Design the side of a 133 mm high instrument case. One design should serve left and right: 200 a year.

Measure from the wall's inner face, mid-height and mid-length.

- End pieces meet it 132 mm either way along. Each has two M4 screws running lengthwise, 6 mm out at heights ±34.5. A handle pulls up to 90 N on each.
- Cross rails butt on the inner face: M4 screws at heights ±58.5, 109 and 125 mm either way along.
- Inner deck: M4 screws at height −47.5, at 0 and ±88 along.
- Cable bar: M4 screw at height +48, 85 mm toward the rear.
- Top and bottom covers: undersides at heights ±65.5. Their 1 mm skirts have outer faces 10 mm out and end at heights ±38.5. They need M3 threads at heights ±49, ±123 along. The covers are steel and the case runs on mains: their protective earth passes through these screws and the wall to the inner deck.

The middle of the wall stays visible and should lie flush with the skirts.

Everything along this wall has the same section, and the end screws need metal running lengthwise. That points to an extrusion: 6063-T6, sawn to 264 mm, drilled and left bare. Anodising would insulate the wall and could cut the covers off from earth.

Above and below, a 2.5 mm web lies against the rails and leaves room outside it for the cover skirts. In the middle the wall steps out to a 2 mm band, flush with the skirts at 10 mm. At each step a solid boss holds a 3.3 mm port, tapped M4 for 12 mm at both ends. A 1.6 mm slit opens each port, so the die needs no closed core.

A 2 mm tongue reaches 2.5 mm behind each skirt edge and hides the gap. Play to the skirt is 0.4 mm.

The rail holes are a close 4.2 mm because they set the frame square. The cover positions take pressed M3 nuts. The cable-bar hole is repeated at the other end, so one part fits both sides.

CAD program (FreeCAD, mm):

```python
"""Side wall, standing on its end: x runs outward from the inner face, y is height and z runs along the wall."""

import FreeCAD as App
import Part
from FreeCAD import Vector

DEPTH = 280
HEIGHT = 133
INSIDE = 320
M4_CLOSE = 4.2
M4_CLEAR = 4.5
M3_PRESS = 4.2
TRIM_IN = 8
PORT_X = 6
PORT_Z = 34.5
PORTS = [(PORT_X, -PORT_Z), (PORT_X, PORT_Z)]
PORT_D = 3.3
PORT_SLIT = 1.6
PORT_TAP = 12
COVER_W = 340
COVER_T = 1
SKIRT_Z = 38.5
PLAY = 0.4
FRAME_Z = HEIGHT / 2 - COVER_T
SIDE_L, WEB, BAND, LAP = DEPTH - 2 * TRIM_IN, 2.5, 2, 2.5
RAIL_Z = 57.3
RAIL_WEB = 2.4
RAIL_PORT_Y = (15, 31)
RAIL_PORTS = [(y, RAIL_Z + RAIL_WEB / 2) for y in RAIL_PORT_Y]
FLANGE_Z = -47.5
FLANGE_SCREWS = (52, DEPTH / 2, DEPTH - 52)
BAR_Y = 55
BAR_Z = 48
PILLAR_Y = 123
PILLAR_Z = 49
RAIL_HOLES = [(up * z, end * (DEPTH / 2 - y)) for up in (1, -1) for end in (1, -1) for y, z in RAIL_PORTS]
PILLAR_HOLES = [(z, y) for z in (PILLAR_Z, -PILLAR_Z) for y in (PILLAR_Y, -PILLAR_Y)]
SIDE_DRILLED = [(M4_CLOSE, RAIL_HOLES), (M3_PRESS, PILLAR_HOLES), (M4_CLEAR, [(FLANGE_Z, y - DEPTH / 2) for y in FLANGE_SCREWS]),
                (M4_CLEAR, [(BAR_Z, end * (DEPTH / 2 - BAR_Y)) for end in (1, -1)])]


def side_section():
    boss = SKIRT_Z - PLAY - PORT_Z
    face = (COVER_W - INSIDE) / 2
    lap = face - COVER_T - PLAY
    half = [
        (face, PORT_Z + boss),
        (lap, PORT_Z + boss),
        (lap, SKIRT_Z + LAP),
        (lap - BAND, SKIRT_Z + LAP),
        (lap - BAND, PORT_Z + boss),
        (WEB, PORT_Z + boss),
        (WEB, FRAME_Z),
        (0, FRAME_Z),
        (0, PORT_Z - boss),
        (face - BAND, PORT_Z - boss),
    ]
    outline = half + [(x, -y) for x, y in reversed(half)]
    points = [Vector(x, y, -SIDE_L / 2) for x, y in outline]
    return Part.Face(Part.makePolygon(points + points[:1]))


wall = side_section().extrude(Vector(0, 0, SIDE_L))
long_edges = [e for e in wall.Edges if abs(e.BoundBox.ZLength - SIDE_L) < 0.01]
wall = wall.makeFillet(0.4, long_edges)

# screw ports, joined by the slit and opened up at both ends
cuts = [Part.makeBox(PORT_SLIT, 2 * PORT_Z, SIDE_L + 2, Vector(PORT_X - PORT_SLIT / 2, -PORT_Z, -SIDE_L / 2 - 1))]
for x, y in PORTS:
    cuts.append(Part.makeCylinder(PORT_D / 2, SIDE_L + 2, Vector(x, y, -SIDE_L / 2 - 1)))
    for z in (SIDE_L / 2, -SIDE_L / 2):
        cuts.append(Part.makeCylinder(2, 2 * PORT_TAP, Vector(x, y, z - PORT_TAP)))

# holes through the web
for d, places in SIDE_DRILLED:
    for y, z in places:
        cuts.append(Part.makeCylinder(d / 2, WEB + 2, Vector(-1, y, z), Vector(1, 0, 0)))

for tool in cuts:
    wall = wall.cut(tool)

result = wall.removeSplitter()
Part.show(result)
```
